This cover keeps dust and fingers out of a robot's electrics, under its lifting deck, and stays in place while two hatches are opened for service. Datum: the robot's middle, x left, y rear.

- It rests on nine M4 posts: (±113, -275), (±232, -112), (±225, 128), (±150, 310), (0, 47).
- A plastic fence surrounds it, 518 × 690 mm inside, with two corners cut off.
- Through it move legs of 52 mm at (±140, ±185), posts of 28 mm at (±234, -150) and (±234, 190), and a 28 × 2 mm switch flag at (-76, 24).
- Wheel liners rise through it beyond x = ±240, |y| < 40.
- A 26 × 14 mm socket sits at (134, -325), held by two M3 screws at x = 116 and 152.
- The carrier above has T-shaped windows, up to 424 mm wide, for the hatches. Its rails come down to 4 mm above the posts' tops.

500 a year.

The 4 mm under the rails settles the thickness. Sheet of 1.2 mm plus a 2.2 mm screw head leaves 0.6 mm before coating, so the lid is flat 5052-H32, cut by laser and coated. It carries little more than itself, its hatches and the socket.

Its outline keeps about 3 mm from the fence. Holes of 56 and 32 mm give legs and posts 2 mm all round. The flag has a slot 38 × 8 mm, and each side is notched 90 mm long for the wheel liner. These gaps of 2 mm and more stop fingers but let fine dust through, so the lid alone does not keep all dust out. Closer holes could rub on the moving legs and posts, and would still pass dust. The designer of the bare circuit boards under the lid is therefore asked to lacquer them on both faces, about 0.05 mm thick, with sockets and screw holes masked: dust that settles on them then can't bridge their tracks.

The two T-shaped openings lie 8 mm inside the carrier's windows. A hatch 3 mm smaller all round than the window then overlaps the lid by 5 mm, and still lifts straight out. The sheet is too thin to tap, so twelve clinch nuts take the hatch screws. Small tabs round them give each nut enough metal.

CAD program (CadQuery, mm):

```python
"""Lid. Shuts the fence's opening round the legs and posts, and stays on for good; all that is serviced lies under its two hatches. Heights count from the floor."""

import cadquery as cq

ARCH_X = 240
UPSTAND_W = 524
UPSTAND_L = 696
UPSTAND_R = 110
UPSTAND_CUT = 112
JACK_AT = [(140, -185), (140, 185), (-140, 185), (-140, -185)]
POST_Y = (-150, 190)
POST_AT = [(s * 234, y) for y in POST_Y for s in (1, -1)]
NUT_FLANGE = (50, 10)
POST_HEAD_D = 28
LIMIT_Y = 24
FLAG_X = -76
LID_Z, LID_T, LID_IN = 186, 1.2, 6
LID_POSTS = [*[(s * x, y) for x, y in ((113, -275), (232, -112), (225, 128), (150, 310)) for s in (1, -1)], (0, 47)]
WINDOW_X, WINDOW_Y, STEM_X, WINDOW_ENDS = 212, 152, 108, {-1: (-10, -328), 1: (50, 268)}
HATCH_IN, HATCH_LAP, HATCH_SCREW_IN, HATCH_SCREW_X, CLINCH_HOLE = 3, 5, 10, 60, 5.4
MAST_SOCKET_AT = (134, -325)
MAST_SOCKET = (26, 14, 9)
MAST_SOCKET_PITCH = 36
CLEAR = {3: 3.4, 4: 4.5, 5: 5.5, 6: 6.6, 8: 9}


def lid_plane():
    return cq.Workplane("XY", origin=(0, 0, LID_Z))


def upstand_plan(inset):
    """A sheet to the outline of the fence round the lid, less an inset: cut across its front right and rear left corners."""
    x, y, cut = UPSTAND_W / 2 - inset, UPSTAND_L / 2 - inset, UPSTAND_CUT - 0.586 * inset

    def square(edge):
        return abs(edge.Center().x) > x - 1 and abs(edge.Center().y) > y - 1

    return (
        lid_plane()
        .polyline([(x, -y), (x, y - cut), (x - cut, y), (-x, y), (-x, cut - y), (cut - x, -y)])
        .close()
        .extrude(LID_T)
        .edges("|Z").filter(lambda e: not square(e)).fillet(50 - inset)
        .edges("|Z").filter(square).fillet(UPSTAND_R - inset)
    )


def both_sides(points):
    return [*points, *[(-x, y) for x, y in points]]


def cut_out(corners, radius):
    return lid_plane().polyline(corners).close().extrude(LID_T).edges("|Z").fillet(radius)


def rounded_cut_out(points, width, length, radius):
    return lid_plane().pushPoints(points).rect(width, length).extrude(LID_T).edges("|Z").fillet(radius)


LEG_D = NUT_FLANGE[0] + 2


def tee(end, inset=0):
    """A window of the carrier, less an inset; end is -1 at the front."""
    top, tip = WINDOW_ENDS[end]
    half = [(WINDOW_X - inset, top + end * inset), (WINDOW_X - inset, end * (WINDOW_Y - inset)), (STEM_X - inset, end * (WINDOW_Y - inset)), (STEM_X - inset, tip - end * inset)]
    return cut_out([*half, *[(-x, y) for x, y in half[::-1]]], 12)


def hatch_screws(end):
    top, tip = WINDOW_ENDS[end]
    return both_sides([(HATCH_SCREW_X, top + end * HATCH_SCREW_IN), (WINDOW_X - HATCH_SCREW_IN, (top + end * WINDOW_Y) / 2), (HATCH_SCREW_X, tip - end * HATCH_SCREW_IN)])


HATCH_SCREWS = hatch_screws(-1) + hatch_screws(1)
MAST_SOCKET_SCREWS = [(MAST_SOCKET_AT[0] + s * MAST_SOCKET_PITCH / 2, MAST_SOCKET_AT[1]) for s in (1, -1)]

lid = upstand_plan(LID_IN)
for end in WINDOW_ENDS:
    lid = lid.cut(tee(end, HATCH_IN + HATCH_LAP))

lid = (
    lid.pushPoints(HATCH_SCREWS).circle(8).extrude(LID_T)
    .cut(rounded_cut_out(both_sides([(ARCH_X + 27, 0)]), 60, 90, 5))
    .cut(rounded_cut_out([MAST_SOCKET_AT], MAST_SOCKET[0] + 0.6, MAST_SOCKET[1] + 0.6, 1))
    .pushPoints([(FLAG_X, LIMIT_Y)]).slot2D(38, 8, 90).cutBlind(LID_T)
)

for points, d in ((JACK_AT, LEG_D + 4), (POST_AT, POST_HEAD_D + 4), (LID_POSTS, CLEAR[4]), (HATCH_SCREWS, CLINCH_HOLE), (MAST_SOCKET_SCREWS, CLEAR[3])):
    lid = lid.pushPoints(points).circle(d / 2).cutBlind(LID_T)

result = lid
```
